To place a damp well plate under a microscope, a slide's table has to move 120 mm in steps of 10 µm or less from a motor with 200 steps a turn, and stay put with the motor off. The screw for it turns at up to 10 turns a second and pushes with up to 200 N through two plastic nuts that together reach 20 mm to each side of the table's middle. It runs in two ball bearings of 6 mm bore, 10.2 mm inner-ring diameter and 6 mm width, whose facing sides are 164 mm apart, pressed together on its shoulders with 50 N; a coupling of 6 mm bore starts 3 mm beyond one bearing and grips 7 mm. The workshop builds 200 slides a year.

A lead of 1 mm gives 1/200 = 5 µm a step, half of what is allowed. On M10 x 1 the thread climbs only 1 / (π x 9.35) = 0.034, so any friction above that holds the table with the motor off.

I use stainless steel 304 because the plates are damp. The thread is rolled along the bar, which leaves smooth flanks for plastic nuts, and the ends are then turned.

The nuts reach 60 + 20 = 80 mm to each side of mid-travel, so the thread is 160 mm long. Beyond it a neck of 8.5 mm, just under the thread's root, runs for 2 mm to each bearing. Its end is a clean shoulder that touches only the inner ring.

The journals are 6 mm. Past the motor-side bearing the shaft goes on for 10 mm at 5.97 mm, so the bearing slides over it freely and the coupling gets its 7 mm. The ends are chamfered.

The model, in OpenSCAD:

```openscad
// Lead screw.

$fn = 96;

TRAVEL = 120;
TABLE_L = 44;
BLOCK_X = (TRAVEL + TABLE_L) / 2;
SCREW_D = 10;  // thread M10 x 1
THREAD_L = 160;
NECK_D = 8.5;
JOURNAL_D = 6;
SCREW_END = BLOCK_X + 16;
BEARING_W = 6;
THREAD_CHAMFER = 0.7;
END_CHAMFER = 0.4;

// diameter, from, to, chamfer at from, chamfer at to
SCREW_STEPS = [
    [JOURNAL_D, -BLOCK_X - BEARING_W, -BLOCK_X, END_CHAMFER, 0],
    [NECK_D, -BLOCK_X, -THREAD_L / 2, 0, 0],
    [SCREW_D, -THREAD_L / 2, THREAD_L / 2, THREAD_CHAMFER, THREAD_CHAMFER],
    [NECK_D, THREAD_L / 2, BLOCK_X, 0, 0],
    [JOURNAL_D, BLOCK_X, BLOCK_X + BEARING_W, 0, 0],
    [JOURNAL_D - 0.03, BLOCK_X + BEARING_W, SCREW_END, 0, END_CHAMFER]
];

// A round piece along z, from (diameter, from, to, chamfer, chamfer) steps.
module stepped(steps) {
    outline = [
        for (s = steps)
            let (r = s[0] / 2, z0 = s[1], z1 = s[2], c0 = s[3], c1 = s[4])
                each concat(
                    c0 > 0 ? [[r - c0, z0]] : [],
                    [[r, z0 + c0], [r, z1 - c1]],
                    c1 > 0 ? [[r - c1, z1]] : []
                )
    ];
    rotate_extrude()
        polygon(concat(
            [[0, steps[0][1]]],
            outline,
            [[0, steps[len(steps) - 1][2]]]
        ));
}

stepped(SCREW_STEPS);
```
